- Main floor of a racing quadcopter frame; 3,000 a year. Datum: hub centre, x across, y to the tail, in mm.
- Below: four arms, 18 wide, at 37.5 degrees to x. Each brings 14 N upward at 110 from the centre, or 75 N at 81 in a bad landing.
- Above: metal nuts, their spigots (4.54 diameter, 1.8 long) pressed in at (±6.4, ±4.9), (±15.25, ±15.25) and (±23.4, ±11.2).
- M3 standoffs at (±14.4, -68.5), (±14.4, -26.5), (±14.8, 58.8). Bad landings load the last pair with 70 N.
- Two upright plates, 1.5 ±0.2 thick, tabs 4.5 wide, at x ±14.8, y -62.75 and -32.25.
- A camera plate, 1.5 ±0.2 thick, tab 7.5 wide, leaning back 21 degrees; its middle plane meets the deck's top face at y -65.1. Clamping pushes its foot forward.
- Boards 36 wide sit above; wires pass through.
- Stay 3 clear of 127 propeller discs at (±87.3, ±67).
- Carbon and glass sheet cannot be cut here.

The deck has to hold the nuts, back up the arms and locate three plates. I rout it from 2 mm phenolic laminate, which is light and insulates under the boards.

The body is 36 mm wide, like the boards. At the hub, wings as wide as the arms follow them out to 29.5 mm, about 4 mm past the outer screws, so thrust bears on the deck beyond the last screw.

The twelve nut seats are 4.5 mm, a 0.04 mm press. Only about 1.4 mm of laminate remains outside the outer seats.

Slots for the upright plates are 1.75 x 4.7 mm, to accept the thickest sheet. The leaning tab's slot has its 0.35 mm of play behind the tab, because clamping pushes the foot forward. Round corner reliefs let square tabs seat. Three 16 x 7.3 mm windows pass wires. Beside the middle one, a bad landing gives 70 x 22.8/13.3 = 120 MPa, against about 130.

The model, in build123d:

```python
"""Lower deck."""

import math
from build123d import *

SWEEP = 37.5  # each arm's angle from the x axis
ARM_T, DECK_T, CAMERA_T = 4, 2, 1.5
DECK_HALF = 18  # half the width of the deck's body
PAD_H = 12
ARM_Z = PAD_H
LOWER_Z = ARM_Z + ARM_T
BAY_Z = LOWER_Z + DECK_T
M3_CLEAR = 3.2
HUB_REACH, HUB_CORNER = 29.5, 4
WING_CROTCH, WING_SHOULDER = 2, 3  # radii where the lower deck's wings leave its sides
STACK = 30.5  # the standard square of flight controllers, M3
INNER_HOLE = (6.4, 4.9)
POST_HOLE = (STACK / 2, STACK / 2)
OUTER_HOLE = (23.4, 11.2)
ARM_HOLES = (INNER_HOLE, OUTER_HOLE, POST_HOLE)
SPIGOT_HOLE = 4.5
ARM_W = 18
BAY_X, FRONT_Y, MIDDLE_Y = 14.4, -68.5, -26.5
REAR_X, REAR_Y, EAR_R = 14.8, 58.8, 3.6
CAMERA_W, CAMERA_PLAY = 28, 0.1  # a standard full-size FPV camera (26 mm case) over its M2 side mounts
SIDE_L = 35
SIDE_TAB = 4.5
TAB_PLAY, SHEET_PLAY = 0.2, 0.25  # of a tab in its slot: over its routed width, and over the thickness of cured sheet (+-0.2)
LOWER_LEAN_PLAY = (0, 0.35)
CARRIER_NIP = 0.1
BONE_D, BONE_IN = 1.2, (0.45, 0.1)  # corner reliefs of the tab slots
CARRIER_TAB = 7.5
CARRIER_TILT = 21
CARRIER_Y = -65
SIDE_X = (CAMERA_W + CAMERA_PLAY + CAMERA_T) / 2
SIDE_Y = (FRONT_Y + MIDDLE_Y) / 2
SIN_TILT, COS_TILT, TAN_TILT = (f(math.radians(CARRIER_TILT)) for f in (math.sin, math.cos, math.tan))
CARRIER_Z = BAY_Z - CARRIER_NIP / 2 + CAMERA_T / 2 * SIN_TILT
SPARE_HOLE, SPARE_D = (14.3, 26), 3
TIE_SLOT = (3, 2)
LOWER_NOSE = [(0, -71.6, 0), (5.5, -71.6, 3), (8.5, -73.6, 3), (DECK_HALF, -73.6, 5)]
LOWER_TAIL_Y = 62.2
LOWER_WINDOW, LOWER_WINDOW_YS = (16, 7.3, 2), (37.7, 52.4)
LOWER_TIE = (14, 49.6)
BAY_WINDOW_Y = -38
BAY_HOLE, BAY_SLOT_Y, BAY_SLOT = (8.1, -50), -54, (11, 3)


def both_sides(x, y):
    return [(-x, y), (x, y)]


def four_corners(x, y):
    return [(x, y), (-x, y), (-x, -y), (x, -y)]


def polar(radius, angle):
    return radius * math.cos(math.radians(angle)), radius * math.sin(math.radians(angle))


def corners_at(builder, points):
    return [builder.vertices().sort_by_distance((x, y, 0))[0] for x, y in points]


def rounded_outline(corners):
    """A face through (x, y, corner radius)."""
    with BuildSketch() as outline:
        Polygon(*[(x, y) for x, y, _ in corners], align=None)
        for x, y, radius in corners:
            if radius:
                fillet(corners_at(outline, [(x, y)]), radius)
    return outline.sketch


def symmetric(half):
    """The corners of a whole outline from those at +x, which run toward +y."""
    right = [corner for corner in half if corner[0]]
    return right + [(-x, y, radius) for x, y, radius in reversed(right)]


def tab_slot(across, along):
    """A slot for a square tab, with a round relief in each corner."""
    long_in, short_in = BONE_IN
    x_in, y_in = (long_in, short_in) if across > along else (short_in, long_in)
    with BuildSketch() as slot:
        Rectangle(across, along)
        with Locations(*four_corners(across / 2 - x_in, along / 2 - y_in)):
            Circle(BONE_D / 2)
    return slot.sketch


def deck_cuts(deck_z, thickness, lean_play):
    """Standoff holes, spare holes, and the slots of the three plates."""
    ahead, behind = lean_play
    side_slot = tab_slot(CAMERA_T + SHEET_PLAY, SIDE_TAB + TAB_PLAY)
    carrier_slot = tab_slot(CARRIER_TAB + TAB_PLAY, CAMERA_T / COS_TILT + thickness * TAN_TILT + ahead + behind)
    with BuildSketch() as cuts:
        with Locations(*STANDOFFS):
            Circle(M3_CLEAR / 2)
        with Locations(*both_sides(*SPARE_HOLE)):
            Circle(SPARE_D / 2)
        with Locations((0, SIDE_Y)), Locations(*four_corners(SIDE_X, (SIDE_L - SIDE_TAB) / 2)):
            add(side_slot)
        with Locations((0, CARRIER_Y + (deck_z + thickness / 2 - CARRIER_Z) * TAN_TILT + (behind - ahead) / 2)):
            add(carrier_slot)
    return cuts.sketch


STANDOFFS = both_sides(BAY_X, FRONT_Y) + both_sides(BAY_X, MIDDLE_Y) + both_sides(REAR_X, REAR_Y)
HUB_HOLES = [place for hole in ARM_HOLES for place in four_corners(*hole)]

along, across = Vector(polar(1, SWEEP)), Vector(polar(1, SWEEP + 90))
tip = along * HUB_REACH - across * ARM_W / 2
shoulder_y = (HUB_REACH - DECK_HALF * along.X) / along.Y
crotch_y = (DECK_HALF * along.Y - ARM_W / 2) / along.X
wing = [(DECK_HALF, crotch_y, WING_CROTCH), (tip.X, tip.Y, HUB_CORNER), (DECK_HALF, shoulder_y, WING_SHOULDER)]
wings = [(x, -y, radius) for x, y, radius in reversed(wing)] + wing
body = rounded_outline(symmetric(LOWER_NOSE + wings + [(DECK_HALF, REAR_Y, 0), (REAR_X, LOWER_TAIL_Y, 0)]))
shared = deck_cuts(LOWER_Z, DECK_T, LOWER_LEAN_PLAY)
with BuildPart() as deck:
    with BuildSketch():
        add(body)
        with Locations(*both_sides(REAR_X, REAR_Y)):
            Circle(EAR_R)
    extrude(amount=DECK_T)
    with BuildSketch():
        add(shared)
        with Locations(*HUB_HOLES):
            Circle(SPIGOT_HOLE / 2)
        with Locations(*both_sides(*BAY_HOLE)):
            Circle(M3_CLEAR / 2)
        with Locations(*[(0, y) for y in (BAY_WINDOW_Y, *LOWER_WINDOW_YS)]):
            RectangleRounded(*LOWER_WINDOW)
        with Locations((0, BAY_SLOT_Y)):
            SlotOverall(*BAY_SLOT, rotation=90)
        with Locations(*both_sides(*LOWER_TIE)):
            SlotOverall(*TIE_SLOT, rotation=90)
    extrude(amount=DECK_T, mode=Mode.SUBTRACT)

result = deck.part
```
